We need the swinging arm that holds a small anti-tip wheel at the tail of a floor robot, one on each side, 400 a year. Take the pivot as datum. It is an 8 mm shoulder, 10 mm long between its end faces, with a plain bush of 8 bore and 10 outside, 8 long plus a 1 mm flange.

The wheel's axle is 102 mm behind the pivot and 34 below. It is a shoulder screw with an M6 thread 11 mm long, and the wheel's middle runs 10 mm outboard of the arm. A return spring pulls rearward on an 8 mm pin, 10 mm behind the pivot and 88 above. That pin must stand out on both sides, because its inner end runs in a slot that stops the arm.

The arm swings 18 degrees. The spring pulls with 58 to 105 N, which puts 50 to 85 N on the wheel. Floors are dry but dirty.

Three parallel holes in one plane make this a flat plate, so I laser it from 5052 aluminium. Thickness comes from the holes: 8 mm fills the bush's length, gives the M6 axle eight millimetres of thread and holds the spring pin in a press fit. With the flange it leaves 1 mm of play on the 10 mm shoulder.

The outline is two tapering legs, 13 mm in radius round the pivot and 10 round the axle and the pin, with an 8 mm radius in the corner between them. At the pivot the spring's moment is 105 × 87 = 9.1 N m. The section there, 26 wide less the 10 hole, sees about 11 MPa.

Bush and pin seats are reamed, and the thread is tapped, in a jig, because a laser-cut hole is too rough for a press fit. All holes go straight through, so the same piece serves left and right. It is tumbled, then powder coated with all three holes plugged, because the coat would narrow the seats and clog the thread.

CAD program (CadQuery, mm):

```python
"""Tail arm. The pivot lies at y = 124, z = 62. y runs rearward and z up, and the plate's faces lie at x = 0 and x = 8."""

import math
import cadquery as cq


def polar(radius, angle, centre=(0, 0)):
    return centre[0] + radius * math.cos(math.radians(angle)), centre[1] + radius * math.sin(math.radians(angle))


TAIL_PIVOT = (124, 62)
TAIL_WHEEL = (226, 28)
TAIL_LUG = (134, 150)
TAIL_ARM_T = 8
TAIL_BUSH_D = 10
TAIL_PIN_D = 8


def belted(a, ra, b, rb):
    """The outline, across x, that a band takes round two circles with centres (y, z)."""
    way = math.degrees(math.atan2(b[1] - a[1], b[0] - a[0]))
    lean = math.degrees(math.acos((ra - rb) / math.dist(a, b)))
    return (
        cq.Workplane("YZ")
        .moveTo(*polar(ra, way - lean, a))
        .lineTo(*polar(rb, way - lean, b))
        .threePointArc(polar(rb, way, b), polar(rb, way + lean, b))
        .lineTo(*polar(ra, way + lean, a))
        .threePointArc(polar(ra, way + 180, a), polar(ra, way - lean, a))
        .close()
    )


arm = belted(TAIL_PIVOT, 13, TAIL_WHEEL, 10).extrude(TAIL_ARM_T)
arm = arm.union(belted(TAIL_PIVOT, 13, TAIL_LUG, 10).extrude(TAIL_ARM_T))
inner_corner = (TAIL_ARM_T / 2, TAIL_PIVOT[0] + 16, TAIL_PIVOT[1] + 12)
arm = arm.edges("|X").edges(cq.selectors.NearestToPointSelector(inner_corner)).fillet(8)
for centre, d in ((TAIL_PIVOT, TAIL_BUSH_D), (TAIL_LUG, TAIL_PIN_D), (TAIL_WHEEL, 6)):
    arm = arm.cut(cq.Workplane("YZ").moveTo(*centre).circle(d / 2).extrude(TAIL_ARM_T))

result = arm
```
